A scrubbing robot carries its electronics and covers on a tower. Two of these uprights form the tower's back, one on each side; 600 are needed a year.

Heights are in mm from the foot, which stands on a frame rail 40 wide.
- The top is at 680.
- Inner face: bars 30 square end here, centred at 165 and 665.
- Front face: a bar 30 square ends here, centred at 650, and an 8 thick ledge lies at 372 to 380. On the left post, a 3 thick bracket for the charging inlet sits at about 278.
- Back face: cable saddles with M4 screws on the centre line, at 160, 340 and 520.
- Load: a lifting actuator under the middle of the lower bar, 40 in front of the posts' axes, puts up to 500 N along each post. These axes are 440 apart. A person who leans on the tower puts 250 N sideways on its top.
- Damp air and some spray.

A square hollow section gives every neighbour a flat face to be welded to, so the post is simply 30 x 30 x 3 mm tube in S355, sawn to 680 mm. On the 40 mm rail it leaves 5 mm on each side for the weld, and it matches the 30 mm bars that end on it. The edges of rail and post are rounded, by 7 and 5 mm, so the flats under these joints are only 26 and 20 mm wide: the welds along those edges must fill the gap over the round.

The leaning person decides the strength: 250 N x 680 mm = 170 N m, over a section modulus of 2,410 mm³ with the corners rounded, gives 71 MPa at the foot. The actuator's 500 N adds under 2 MPa along the post. It also bends the post, by at most 500 N x 40 mm = 20 N m forward and, through the end of the bar, 1,000 N x 440 mm / 8 = 55 N m sideways: up to 31 MPa more. All together that is about 104 MPa, under a third of the steel's 355 MPa.

The 3 mm wall also holds about four turns of an M4 thread, enough for a cable saddle, so the three holes in the back face are tapped straight into it. Both posts get the same holes, and one piece serves left and right. Powder coating follows once the frame is welded. It hardly reaches the inside, and the rail shuts the tube at the foot, so spray that fell in at an open top would collect there and rust it. A push-in plastic cap for 30 x 30 x 3 tube therefore closes the top of each post after coating, and the saddles' screws close the three holes. The upper bar on the inner face ends flush with the top, so its weld is ground flat there before coating, and the cap's head lies down all round.

CAD program (build123d, mm):

```python
"""Rear post. The push-in cap that closes its top after coating isn't drawn."""

from build123d import *

BUMPER_FOOT = 150
RAIL, POST = (40, 50, 4, 7), (30, 30, 3, 5)  # width, height, wall, corner radius
RAIL_X = 220
RAIL_FOOT = 270
RAIL_TOP = 320
RAIL_BACK = 605
CROSS_YS = (130, 365)
RAIL_IN, RAIL_OUT = RAIL_X - RAIL[0] / 2, RAIL_X + RAIL[0] / 2
POST_IN, POST_OUT = RAIL_X - POST[0] / 2, RAIL_X + POST[0] / 2
BRIDGE_TOP = 375
FRONT_POST_Y, REAR_POST_Y, TOWER_TOP, LIFT_BAR_Z = -395, 10, 1000, 485
SHELF_Y = -217
SHELF_W = 324
SHELF_Z = 700
PANEL_T = 3
PANEL_Y = FRONT_POST_Y - POST[1] / 2
CARRIER_T = 6
STEER_Y = -420
UP = (Align.CENTER, Align.CENTER, Align.MIN)
CUT = Mode.SUBTRACT
SIDES = (-1, 1)
X, Y, Z, NX, NY, NZ = [1, 0, 0], [0, 1, 0], [0, 0, 1], [-1, 0, 0], [0, -1, 0], [0, 0, -1]


def side_on(x, y=0, z=0, way=1):
    """A place whose z axis points across the machine, and whose y axis points up."""
    return Plane((x, y, z), (0, way, 0), (way, 0, 0)).location


def facing(x, y, z, out=0, up=0):
    """A place whose z axis looks ahead, turned toward +x by out and raised by up."""
    return Pos(x, y, z) * Rot(0, 0, out) * Rot(90 - up, 0, 0)


def rod(d, z0, z1, points=((0, 0),), mode=Mode.ADD, on=Location()):
    """Round bosses, or holes, from z0 to z1."""
    with Locations(*[on * Pos(x, y, z0) for x, y in points]):
        Cylinder(d / 2, z1 - z0, align=UP, mode=mode)


def holes(d, z0, z1, points=((0, 0),), on=Location()):
    rod(d, z0, z1, points, CUT, on)


def box_tube(section, length):
    """A length of hollow section along z."""
    w, h, wall, r = section
    with BuildPart() as part:
        with BuildSketch():
            RectangleRounded(w, h, r)
            RectangleRounded(w - 2 * wall, h - 2 * wall, r - wall, mode=CUT)
        extrude(amount=length)
    return part.part


def perch(at, out, row):
    """A place on a face: its z axis points out of it, and its x axis along the cable."""
    return Plane(at, row, out).location


def tie_holes(piece):
    """M4 threads for the tie mounts of all its copies."""
    for host, place, _ in TIES.values():
        name, number = host.rsplit("-", 1)
        if name == piece:
            holes(4, -8, 1, on=TIE_HOSTS[piece][int(number) - 1].inverse() * place)


STEER = Pos(0, STEER_Y, 0)
PANEL = facing(0, PANEL_Y, 0)


def on_panel(x, z, out=NY):
    return "Control panel-1", perch((x, PANEL_Y - PANEL_T * (out == NY), z), out, Z)


TIE_HOSTS = {  # the places of the pieces that are tapped for tie mounts
    "Rail": [facing(s * RAIL_X, RAIL_BACK, (RAIL_FOOT + RAIL_TOP) / 2) for s in SIDES],
    "Cross member": [side_on(-RAIL_IN, y, (RAIL_FOOT + RAIL_TOP) / 2) for y in CROSS_YS],
    "Front post": [Pos(s * RAIL_X, FRONT_POST_Y, BRIDGE_TOP) for s in SIDES],
    "Rear post": [Pos(s * RAIL_X, REAR_POST_Y, RAIL_TOP) for s in SIDES],
    "Tower bar": [side_on(-POST_IN, REAR_POST_Y, z) for z in (LIFT_BAR_Z, TOWER_TOP - POST[1] / 2)],
    "Tower side": [facing(s * RAIL_X, REAR_POST_Y - POST[1] / 2, TOWER_TOP - POST[1]) for s in SIDES],
    "Camera bar": [side_on(-POST_IN, FRONT_POST_Y, TOWER_TOP - POST[1] / 2)],
    "Steering bridge": [STEER * Pos(0, 0, BRIDGE_TOP)],
    "Bumper carrier": [Pos(0, 0, BUMPER_FOOT - CARRIER_T)],
    "Power shelf": [Pos(0, 0, SHELF_Z)],
    "Control panel": [PANEL],
}
TIES = {  # cable tie mounts: the piece that each is screwed to, its place, and the bundle's diameter
    "minus": ("Power shelf-1", perch((25, -130, SHELF_Z + PANEL_T), Z, Y), 10),
    "drive1": (*on_panel(-12, 780, Y), 11), "drive2": (*on_panel(0, 610, Y), 11),
    "servo1": (*on_panel(122, 730, Y), 8), "bus1": (*on_panel(160, 730, Y), 3), "aux1": (*on_panel(48, 620), 6), "aux2": (*on_panel(48, 730), 6),
    "front1": (*on_panel(100, 612), 9.5), "front2": ("Steering bridge-1", perch((80, -474, BRIDGE_TOP), Z, Y), 5.5),
    "front3": ("Front post-1", perch((-RAIL_X, PANEL_Y, 490), NY, Z), 4),
    "edge1": ("Front post-2", perch((RAIL_X, PANEL_Y, 490), NY, Z), 5), "edge2": ("Rail-2", perch((RAIL_OUT, -440, 295), X, Z), 3.5),
    "edge3": ("Bumper carrier-1", perch((225, -385, BUMPER_FOOT - CARRIER_T), NZ, Y), 3.5),
    "data1": ("Steering bridge-1", perch((-150, -474, BRIDGE_TOP), Z, Y), 5.5),
    "usb1": (*on_panel(-218, 770), 8), "usb2": (*on_panel(-212, 895), 8), "usb3": ("Camera bar-1", perch((-190, PANEL_Y, TOWER_TOP - POST[1] / 2), NY, Z), 6.5),
    **{f"body{k}": ("Tower side-1", perch((-POST_IN, y, TOWER_TOP - POST[1]), X, Y), 9) for k, y in ((1, -270), (2, -100))},
    **{f"body{k}": ("Rear post-1", perch((-RAIL_X, REAR_POST_Y + POST[1] / 2, z), Y, Z), 8.5) for k, z in ((3, 840), (4, 660), (5, 480))},
    **{f"body{k}": ("Rail-1", perch((-RAIL_X, y, RAIL_FOOT), NZ, Y), d) for k, y, d in ((6, 190, 6.5), (7, 280, 6.5))},
    **{f"tail{k}": ("Tower side-2", perch((POST_OUT, y, TOWER_TOP - POST[1]), X, Y), 8) for k, y in ((1, -270), (2, -100))},
    **{f"tail{k}": ("Rear post-2", perch((RAIL_X, REAR_POST_Y + POST[1] / 2, z), Y, Z), 8) for k, z in ((3, 840), (4, 660), (5, 480))},
    **{f"tail{k}": ("Rail-2", perch((RAIL_X, y, RAIL_FOOT), NZ, Y), d) for k, y, d in ((6, 190, 7.5), (7, 280, 7.5), (8, 430, 5.5))},
    **{f"cross{k}": ("Cross member-2", perch((x, CROSS_YS[1] + RAIL[0] / 2, RAIL_TOP - 18), Y, X), 5.5) for k, x in ((1, 130), (2, 0), (3, -130))},
    "tail9": ("Rail-1", perch((-RAIL_X, 430, RAIL_FOOT), NZ, Y), 5.5),
    **{f"water{k}": ("Cross member-2", perch((x, CROSS_YS[1] - RAIL[0] / 2, RAIL_FOOT + 16), NY, X), d) for k, x, d in ((1, -130, 6.5), (2, -40, 4))},
    "lift3": ("Cross member-2", perch((-96, CROSS_YS[1] + RAIL[0] / 2, RAIL_FOOT + 16), Y, X), 4.5),
    "lift1": ("Tower bar-1", perch((-140, REAR_POST_Y, LIFT_BAR_Z + POST[1] / 2), Z, X), 5), "lift2": ("Tower bar-1", perch((-56, REAR_POST_Y - POST[1] / 2, LIFT_BAR_Z), NY, Z), 5),
    "top1": ("Tower bar-2", perch((-185, REAR_POST_Y, TOWER_TOP), Z, Y), 5.5),
    "air1": ("Tower side-2", perch((POST_IN, -220, TOWER_TOP - POST[1]), NX, Y), 10),
    **{f"air{k}": ("Tower bar-2", perch((x, REAR_POST_Y - POST[1] / 2, TOWER_TOP - POST[1] / 2), NY, X), 10) for k, x in ((2, 120), (3, -30))},
    **{f"brush{k}": ("Power shelf-1", perch((s * 125, SHELF_Y + SHELF_W / 2, SHELF_Z - 13), Y, X), 9) for k, s in enumerate(SIDES, 1)},
}
piece = "Rear post"
section = POST
length = TOWER_TOP - RAIL_TOP

with BuildPart() as part:
    add(box_tube(section, length))
    tie_holes(piece)

result = part.part
```
